The plate fixes a gear motor in the open end of its tubular housing.

- Datum: the motor's front face, z = 0, with z toward the shaft's end.
- Motor: 25 mm centring boss, 2.5 mm high; four M4 threads, 8 mm deep, on a 32 mm circle; 12 mm shaft.
- Housing: 44 mm bore from z = -1 to its end face at z = 9, 49.6 mm outside. It has four radial holes at z = 3.5 for countersunk M3 x 8 screws.
- Rotating hub on the shaft: 20 mm boss from z = 4, then a 46 mm disc from z = 15. Neither may touch.
- A rotating cap with a 54 mm bore surrounds the housing's end.
- Torque to hold: 8 N m. The motor weighs 0.7 kg.
- Dry, warm room, up to about 100 °C.
- 8 a year.

Only 15 mm lies between the motor's face and the hub's disc, and screw heads must fit there too. The plate is therefore a cup: a 7 mm web against the motor, with a 40 mm recess beyond it that hides the 4 mm heads of the M4 screws. They enter the motor by 5 mm. A 22 mm hole lets the hub's boss through with 1 mm all round.

It is turned from 6061. The spigot and the 25.1 mm register for the motor's boss are cut in one chucking, so the shaft runs true to the housing. A 49 mm flange stops the plate on the housing's end face and stays inside its outline.

Four M3 threads go in from the rim, halfway up the web and between the motor's screws. At 22 mm radius, 8 N m puts 8 / 0.022 / 4 = 91 N on each.

The part in FreeCAD (millimetres):

```python
"""Face plate. The motor's front face, the brief's z = 0, lies at z = 201 here."""

import FreeCAD as App
import Part
from FreeCAD import Vector

CLEAR = {3: 3.4, 4: 4.5, 5: 5.5, 6: 6.6}  # clearance holes
PITCH = {3: 0.5, 4: 0.7, 5: 0.8, 6: 1}
EDGE = 0.5  # chamfer on turned ends
SPIGOT_PLAY = 0.04
SLEEVE_END = 210
MOTOR_Z = 201
PLATE_D, PLATE_FLANGE_D, PLATE_END, PLATE_WEB, PLATE_RECESS, PLATE_HOLE, PLATE_SCREWS, PLATE_THREAD = 44, 49, 212, 7, 40, 22, 4, 6.5
BOSS_D = 25
BOSS_H = 2.5
MOTOR_PCD = 32
PLATE_OUT = [(PLATE_D - SPIGOT_PLAY - 2 * EDGE, MOTOR_Z), (PLATE_D - SPIGOT_PLAY, MOTOR_Z + EDGE), (PLATE_D - SPIGOT_PLAY, SLEEVE_END),
             (PLATE_FLANGE_D, SLEEVE_END), (PLATE_FLANGE_D, PLATE_END - EDGE), (PLATE_FLANGE_D - 2 * EDGE, PLATE_END)]
PLATE_IN = [(BOSS_D + 0.1 + 2 * EDGE, MOTOR_Z), (BOSS_D + 0.1, MOTOR_Z + EDGE), (BOSS_D + 0.1, MOTOR_Z + BOSS_H + EDGE), (PLATE_HOLE, MOTOR_Z + BOSS_H + EDGE),
            (PLATE_HOLE, MOTOR_Z + PLATE_WEB), (PLATE_RECESS, MOTOR_Z + PLATE_WEB), (PLATE_RECESS, PLATE_END)]
PLATE_SCREW_Z = MOTOR_Z + PLATE_WEB / 2
Z_AXIS = Vector(0, 0, 1)


def circle_of(pcd, z, count=4):
    return [App.Placement(Vector(), App.Rotation(Z_AXIS, 360 * (k + 0.5) / count))
            * App.Placement(Vector(pcd / 2, 0, z), App.Rotation()) for k in range(count)]


def radial(d, z, count):
    return [App.Placement(Vector(), App.Rotation(Z_AXIS, 360 * k / count))
            * App.Placement(Vector(d / 2, 0, z), App.Rotation(Vector(0, 1, 0), 90)) for k in range(count)]


def turned(outside, inside):
    """The half section between an outside and an inside outline, revolved about Z."""
    points = [Vector(d / 2, 0, z) for d, z in outside + inside[::-1]]
    section = Part.Face(Part.makePolygon(points + points[:1]))
    return section.revolve(Vector(0, 0, 0), Z_AXIS, 360)


def tap_drill_depth(size, depth):
    return depth + 2 * PITCH[size]


def tapped_hole(size, depth):
    """A blind thread that goes down from z = 0, and the tap drill's hole beyond it."""
    core, floor = size - PITCH[size], tap_drill_depth(size, depth)
    return turned([(0, -floor - 0.3 * core), (core, -floor), (core, -depth), (size, -depth), (size, 0)], [(0, 0)])


plate = turned(PLATE_OUT, PLATE_IN)

# the 42 mm gear motor's face
clearance_hole = Part.makeCylinder(CLEAR[4] / 2, PLATE_WEB, Vector(0, 0, -PLATE_WEB))
for place in circle_of(MOTOR_PCD, MOTOR_Z + PLATE_WEB):
    plate = plate.cut(clearance_hole.transformed(place.toMatrix()))

screw_hole = tapped_hole(3, PLATE_THREAD)
for place in radial(PLATE_D, PLATE_SCREW_Z, PLATE_SCREWS):
    plate = plate.cut(screw_hole.transformed(place.toMatrix()))

result = plate
Part.show(result)
```
